Under a robotic mower a rigid blade turns at 3,000 rpm. This part must keep feet and stones away from it, yet let grass reach it. It moves with the cutting unit.

Heights are from the blade's underside, radii from its axis:
- Blade: 145 mm radius, 2 mm thick. Its hub is 46 mm across, up to height 12.
- Mounting face: underside of an aluminium base at 13.5, 86 mm across, with six M4 threads on a 32 mm radius.
- Room above, with the unit fully raised: up to 20 mm out to radius 53, 27 mm beyond.
- Nothing past radius 162: the chassis steps down behind it, and the front wheels swing ahead.
- A 5 mm hexagon key must reach a screw straight above, 62 mm ahead of the axis.
- Bumps in the lawn lift the whole unit, 24 N, by this part.
- Wet clippings, thrown grit.
- 3,000 a year.

The guard needs a roof, a skirt and many teeth in one stiff piece, so I mould it in PA6-GF30 with 3 mm walls.

The skirt stands at 150 mm radius, 5 mm outside the blade's tips, and ends 6 mm below the blade all round. In front it becomes a comb: 30 slots over 150°, 8 mm wide and up to 8 mm above the blade's underside. Grass enters upright through them; a foot stops at the teeth. Sides and back stay closed.

Seventy-two fins outside the skirt stiffen it, one on every tooth. Their lower corners are cut off at 45°, so they act as skids and ride up a hump. With the brim above them the part ends at 159 mm.

The roof rises toward a rounded crest at 72 mm radius and stays under the room above. In the middle a rim fits round the 86 mm base and centres the shield, and six 4.5 mm holes take the screws. A 10 mm hole passes the key.

The model, in CadQuery:

```python
"""Blade shield. A roof and a skirt that reaches below the blade, with a comb in front. Its fins are the skids by which the ground lifts the cutter."""

import math
import cadquery as cq

BLADE_HUB_D = 46
CUP_BASE = (13.5, 18, 26)
CUP_STOP_D = 86
TIE_R = 32
SHIELD_R, SHIELD_BRIM, SHIELD_T, SHIELD_SKID, SHIELD_ROOF = 150, 159, 3, -6, (72, 22, 20)  # roof: radius and height of the crest, height of the brim
SHIELD_FINS, COMB_SLOTS, COMB_SLOT, SHIELD_KEY_HOLE = 72, 30, (8, 8), 10  # slot: width, top
HEIGHT_AT = (-62, 0)


def tan(degrees):
    return math.tan(math.radians(degrees))


def outline(corners):
    """A face through (u, v) or (u, v, radius) corners."""
    points = [c[:2] for c in corners]
    sketch = cq.Sketch().polygon(points + points[:1])
    for u, v, *radius in corners:
        if radius and radius[0]:
            sketch = sketch.vertices(cq.selectors.NearestToPointSelector((u, v, 0))).fillet(radius[0]).reset()
    return sketch


def turned(corners):
    """A solid about z, from (r, z) or (r, z, radius) corners."""
    return cq.Workplane("XZ").placeSketch(outline(corners)).revolve(360, (0, 0, 0), (0, 1, 0))


def rib(length, width, z0, z1):
    """A moulded rib along x, of that width at its tip z1."""
    lean = 2 * abs(z1 - z0) * tan(0.7)
    return (
        cq.Workplane("XY", origin=(0, 0, z0))
        .rect(length + lean, width + lean)
        .workplane(offset=z1 - z0)
        .rect(length, width)
        .loft(ruled=True)
        .val()
    )


SHIELD_PARTING = SHIELD_ROOF[2] - SHIELD_T

(crest_r, crest, brim), seat, hub, pilot = SHIELD_ROOF, CUP_BASE[0], BLADE_HUB_D / 2 + 1, CUP_STOP_D / 2 + 0.2
shield = turned([(hub, seat), (pilot, seat), (pilot + 0.1, seat + 2), (crest_r, crest, 20), (SHIELD_BRIM - 0.1, brim, 1.5), (SHIELD_BRIM, SHIELD_PARTING), (SHIELD_R + SHIELD_T, SHIELD_PARTING),
                 (SHIELD_R + SHIELD_T - 0.3, SHIELD_SKID), (SHIELD_R + 0.3, SHIELD_SKID), (SHIELD_R, SHIELD_PARTING + 0.2, 2.5), (crest_r + 0.4, crest - SHIELD_T, 17),
                 (pilot + SHIELD_T + 0.1, seat - 0.4, 1), (pilot + SHIELD_T - 0.2, seat - SHIELD_T, 1), (hub, seat - SHIELD_T)])

fin = rib(7, 3, SHIELD_PARTING + 0.5, SHIELD_SKID)
shield = shield.union(
    cq.Workplane("XY").polarArray(SHIELD_BRIM - 4.2, 0, 360, SHIELD_FINS).eachpoint(lambda loc: fin.moved(loc))
)
shield = shield.cut(turned([(SHIELD_R + 2, SHIELD_SKID), (SHIELD_R + 12, SHIELD_SKID), (SHIELD_R + 12, SHIELD_SKID + 10)]))

pitch = 360 / SHIELD_FINS
slot = rib(3 * SHIELD_T, COMB_SLOT[0], SHIELD_SKID - 1, COMB_SLOT[1])
shield = shield.cut(
    cq.Workplane("XY")
    .polarArray(SHIELD_R + SHIELD_T / 2, 180 - pitch * (COMB_SLOTS - 1) / 2, pitch, COMB_SLOTS, fill=False)
    .eachpoint(lambda loc: slot.moved(loc))
)

shield = shield.cut(cq.Workplane("XY").polarArray(TIE_R, 30, 360, 6).circle(4.5 / 2).extrude(crest))
shield = shield.cut(cq.Workplane("XY").pushPoints([HEIGHT_AT]).circle(SHIELD_KEY_HOLE / 2).extrude(crest))

result = shield
```
